300 of these covers a year close the battery opening in a robot's connector panel, and each carries the battery's circuit board on its inner side, so that a fitter draws out both together. Measured from the middle of the opening, which is 100 mm wide and 54 mm high, the panel offers two M6 threads at 62 mm to left and right. The board is 90 × 46 mm, with four 3.2 mm holes at ±40.5 and ±18.5 mm, and sits on standoffs 8 mm long that start flush with the cover's outer face, so that it lies 6 mm clear of a 2 mm sheet. A socket's flange begins 61 mm below the middle. The hall is dusty, and the only load is the weight of board and cell.

The cover only has to shut a hole and hold a light board, so a flat blank of 2 mm galvanised sheet does it, laser-cut with no fold. The zinc protects it without paint.

It measures 148 × 68. That overlaps the opening by 7 above and below and by 24 at the sides, where the screws need the room, and it stays 27 clear of the socket's flange. The two holes are 6.6 for M6 screws, so the cover shifts a little to suit the threads.

Four holes of 4.2 take pressed-in standoffs on the board's own pattern. The board then passes the opening with 5 mm at each end and 4 above and below. Since nothing else holds it, a change of battery means two screws. Corners of 5, and a turn in the tumbler to take off the laser's burr, keep the edge kind to hands.

The part in CadQuery (millimetres):

```python
"""Battery cover."""

import cadquery as cq


def grid(x, y):
    return [(-x, -y), (x, -y), (x, y), (-x, y)]


BATTERY_SCREWS = [(-62, 0), (62, 0)]
BOARD_HOLES = grid(40.5, 18.5)
BATTERY_COVER_T = 2

result = (
    cq.Workplane("XY")
    .rect(148, 68)
    .extrude(BATTERY_COVER_T)
    .edges("|Z")
    .fillet(5)
    .faces(">Z")
    .workplane(origin=(0, 0, BATTERY_COVER_T))
    .pushPoints(BATTERY_SCREWS)
    .hole(6.6)
    .faces(">Z")
    .workplane(origin=(0, 0, BATTERY_COVER_T))
    .pushPoints(BOARD_HOLES)
    .hole(4.2)
)
```
